This is the outer half of a prosthetic finger, seen by everyone, so it should look like a slim, slightly bent fingertip. Origin on its joint, X to the tip, Y to the back. It hangs in a fork 12.3 mm wide on a 2.5 mm pin, in two flanged bushes: 3.5 mm outside, 1.8 mm long, flanges 1.55 mm thick. A spring coil 7 mm across and 5.3 mm long surrounds the pin in the middle; its 0.6 mm leg runs toward the tip, 3.2 mm under the axis, as far as X 7, and pushes up. Two links, with their inner faces 9.5 mm apart, turn on a 2 mm pin 7.5 mm from the joint at 175° from X, and push with up to 275 N together. The tip takes 32 N at X 38 and 44 N sideways at X 24. A silicone pad is bonded on the palm side. Stay within 55 mm of the joint. We need 600 a year.

A tapering, bent body would take long to mill, and 600 a year don't pay for a die. So it is investment cast in A356, and only the joint is machined.

The hub is 9 mm wide: with both bush flanges it fills 12.1 of the fork's 12.3 mm. Its faces are cast with an allowance and milled. A 5.5 mm slot holds the spring and leaves a 1.75 mm cheek for each bush. Under the axis the slot runs on to X 9.5, where its roof is the seat for the spring's leg. The crank behind the hub has a 2.07 mm hole, free on the links' pin.

The body narrows from 11.6 mm to 7.6 mm and ends at 50 mm. Its outer half drops by nearly 20° toward the palm, and a smooth sloping face there takes the pad.

CAD program (build123d, mm):

```python
"""End segment."""

import math
from build123d import *

X, Y, Z = Vector(1, 0, 0), Vector(0, 1, 0), Vector(0, 0, 1)
PIN_PLAY = 0.07
SMALL_CORNER = 1.6
PIN_D = 2
EYE_R = 2.2
CRANK, CRANK_ANGLE = 7.5, 175
HUB_R, HUB_HALF, END_ROOT = 3.6, 4.5, 4.4
BUSH_D = 3.5
SPRING_WIRE = 0.6
SPRING_R = 3.2
SPRING_SLOT = 5.5
SPRING_ROOM = 5
SPRING_SEAT = 9.5
END_ROWS = [(END_ROOT, -4.4, 4.4, -5.2, 5.2, 3.2), (10, -6, 5.4, -5.8, 5.8, 2.4), (17, -4.6, 5.2, -5.3, 5.3, 2.3), (24, -4, 5.3, -5, 5, 2.3),
            (34, -6.5, 1.8, -4.6, 4.6, 2.3), (45, -9.2, -2.8, -3.8, 3.8, 2.2)]
END_DOME = 5
END_PAD = ((28, -2), (51, -8.2))


def belt(*discs):
    """The face inside a line drawn counterclockwise round discs (x, y, radius). A negative radius is an inside corner, none a sharp one."""
    discs = [(Vector(d[0], d[1]), d[2] if len(d) > 2 else 0) for d in discs]
    spans = []
    for (p, r), (q, s) in zip(discs, discs[1:] + discs[:1]):
        way = (q - p).normalized().rotate(Axis.Z, math.degrees(math.asin((r - s) / (q - p).length)))
        spans.append((p + way.cross(Z) * r, q + way.cross(Z) * s, way))
    edges = []
    for (start, end, way), (after, _, _) in zip(spans, spans[1:] + spans[:1]):
        edges.append(Edge.make_line(start, end))
        if (after - end).length > 1e-6:
            edges.append(Edge.make_tangent_arc(end, way, after))
    return Face(Wire(edges))


def pocket(xs, ys, r):
    """A rectangle between two values on each axis, with round corners."""
    (x0, x1), (y0, y1) = sorted(xs), sorted(ys)
    return belt((x0 + r, y0 + r, r), (x1 - r, y0 + r, r), (x1 - r, y1 - r, r), (x0 + r, y1 - r, r))


def prism(face, axis, start, end):
    """A face drawn in (Y, Z), (X, Z) or (X, Y), extruded along the remaining axis."""
    plane, way = {"X": (Plane.YZ, X), "Y": (Plane.XZ, Y), "Z": (Plane.XY, Z)}[axis]
    return Solid.extrude(Pos(way * start) * plane.location * face, way * (end - start))


def curved(*runs):
    """A face bounded by runs of points: each is a spline or a single corner, and straight lines join them."""
    edges = []
    for run, after in zip(runs, runs[1:] + runs[:1]):
        if len(run) > 1:
            edges.append(Edge.make_spline([Vector(*p) for p in run]))
        edges.append(Edge.make_line(run[-1], after[0]))
    return Face(Wire(edges))


def polar(r, angle):
    return r * math.cos(math.radians(angle)), r * math.sin(math.radians(angle))


def section(x, y0, y1, z0, z1, *fullness):
    """A closed outline across X; each quarter is a superellipse."""
    points = []
    for k in range(24):
        c, s = polar(1, 15 * k + 195)
        n = fullness[(k + 13) % 24 // 6]
        r = (abs(c) ** n + abs(s) ** n) ** (-1 / n)
        points.append(Vector(x, (y0 + y1 + (y1 - y0) * r * c) / 2, (z0 + z1 + (z1 - z0) * r * s) / 2))
    return Wire([Edge.make_spline(points, periodic=True, parameters=list(range(25)))])


def evenly(rows, count):
    """Rows at even steps, on curves through the given ones that never overshoot them."""
    steps = [math.hypot(b[0] - a[0], max(abs(v - u) for u, v in zip(a[1:5], b[1:5]))) for a, b in zip(rows, rows[1:])]
    rates = [[(v - u) / h for u, v in zip(a, b)] for a, b, h in zip(rows, rows[1:], steps)]
    slopes = [rates[0], *([2 * p * q / (p + q) if p * q > 0 else 0 for p, q in zip(a, b)] for a, b in zip(rates, rates[1:])), rates[-1]]
    for i in range(count):
        s, k = i * sum(steps) / (count - 1), 0
        while k < len(steps) - 1 and s > steps[k]:
            s, k = s - steps[k], k + 1
        t, h = s / steps[k], steps[k]
        yield [(1 + 2 * t) * (1 - t) ** 2 * a + t * (1 - t) ** 2 * h * p + t * t * (3 - 2 * t) * b + t * t * (t - 1) * h * q
               for a, b, p, q in zip(rows[k], rows[k + 1], slopes[k], slopes[k + 1])]


def body(rows, dome=0, count=24):
    """A smooth solid through the rows; a dome of that depth closes it beyond the last."""
    rows = [(*r[:5], *(r[5] if isinstance(r[5], tuple) else [r[5]] * 4)) for r in rows]
    x, y0, y1, z0, z1, *fullness = rows[-1]
    for angle in range(12, 85, 12) if dome else ():
        wide, high = polar(1, angle)
        dy, dz = (y1 - y0) * (1 - wide) / 2, (z1 - z0) * (1 - wide) / 2
        rows.append((x + dome * high, y0 + dy, y1 - dy, z0 + dz, z1 - dz, *fullness))
    return Solid.make_loft([section(*r) for r in evenly(rows, count)])


def pad_room(seat, side):
    """What a pad takes of a tip: all that lies beyond its seat, on that side in Y."""
    (x0, y0), (x1, y1) = seat
    return prism(curved([(x0, y0)], [(x1, y1)], [(x1, y1 + side * 20)], [(x0 - 3, y0 + side * 20)]), "Z", -20, 20)


def end_casting(rows, seat, allowance=0.0):
    """allowance: on both faces of the hub, which are milled."""
    hub = belt((*polar(CRANK, CRANK_ANGLE), EYE_R), (0, 0, HUB_R), (END_ROOT, 0.3 - HUB_R), (END_ROOT, HUB_R - 0.3), (0, 0, HUB_R))
    with BuildPart() as casting:
        add(body(rows, END_DOME, 30))
        add(pad_room(seat, -1), mode=Mode.SUBTRACT)
        extrude(hub, HUB_HALF + allowance, both=True)
    return casting.part


rows = END_ROWS
seat = END_PAD

across = (-SPRING_SLOT / 2, SPRING_SLOT / 2)
with BuildPart() as segment:
    add(end_casting(rows, seat))
    add(prism(pocket((-2 * CRANK, SPRING_ROOM), across, SMALL_CORNER), "Y", -2 * HUB_R, 2 * HUB_R), mode=Mode.SUBTRACT)
    add(prism(pocket((0, SPRING_SEAT), across, SMALL_CORNER), "Y", -2 * HUB_R, SPRING_WIRE / 2 - SPRING_R), mode=Mode.SUBTRACT)
    Hole(BUSH_D / 2)
    with Locations(polar(CRANK, CRANK_ANGLE)):
        Hole((PIN_D + PIN_PLAY) / 2)

result = segment.part
```
